At the head of a tote robot's mast, each lift belt turns over an idler whose M12 bolt passes through the 8 mm aluminium web of a column; the web's hole is 22 mm wide, so that the bolt can slide 5 mm up or down to tension the belt. The part wanted lies between the idler's steel sleeve, 30 mm in diameter, and the web, and moves with the bolt. The belt runs 28 mm from the web's face and pulls the idler down with up to 4.5 kN, there are 50 mm free in front of and behind the bolt, and the yearly need is 600.

Without a plate, the sleeve would press on a ring only 4 mm wide round the hole. With the bolt slid 5 mm up, the sleeve reaches only 10 mm below the hole's centre, and the hole's edge is at 11, so it bears on nothing there.

The belt's pull also tilts the idler: 4.5 kN x 28 mm = 126 N m. Propped on the sleeve's 15 mm radius, the bolt would need 8.4 kN to resist. A plate 80 mm tall can prop it on the web at up to 40 mm, where 3.2 kN would be enough. But the sleeve can still tip on the plate's face, 22 mm from the belt, so the bolt must hold 4.5 kN x 22 mm / 15 mm = 6.6 kN. A properly tightened M12 bolt of class 8.8 gives over 30 kN.

So it is a steel plate, 64 x 80 x 6 mm, with rounded corners. Its hole is 13.5 mm, a normal clearance for M12, so it follows the bolt as it slides. Laser cutting from S235 gives the part its whole form in one step.

The model, in build123d:

```python
"""Idler plate."""

from functools import cache
from build123d import *

CLEAR = {2: 2.4, 3: 3.4, 4: 4.5, 5: 5.5, 6: 6.6, 8: 9, 10: 11, 12: 13.5}  # ISO 273 medium
IDLER_PLATE, IDLER_PLATE_T = (64, 80), 6


def circles(centres, diameter, mode=Mode.SUBTRACT):
    with Locations(*centres):
        Circle(diameter / 2, mode=mode)


@cache
def make_idler_plate():
    """Slides with the idler's bolt, and spreads the sleeve's load over the web round the tensioning hole."""
    with BuildPart() as plate:
        with BuildSketch(Plane.YZ):
            RectangleRounded(*IDLER_PLATE, 6)
            circles([(0, 0)], CLEAR[12])
        extrude(amount=IDLER_PLATE_T / 2, both=True)
    return plate.part


result = make_idler_plate()
```
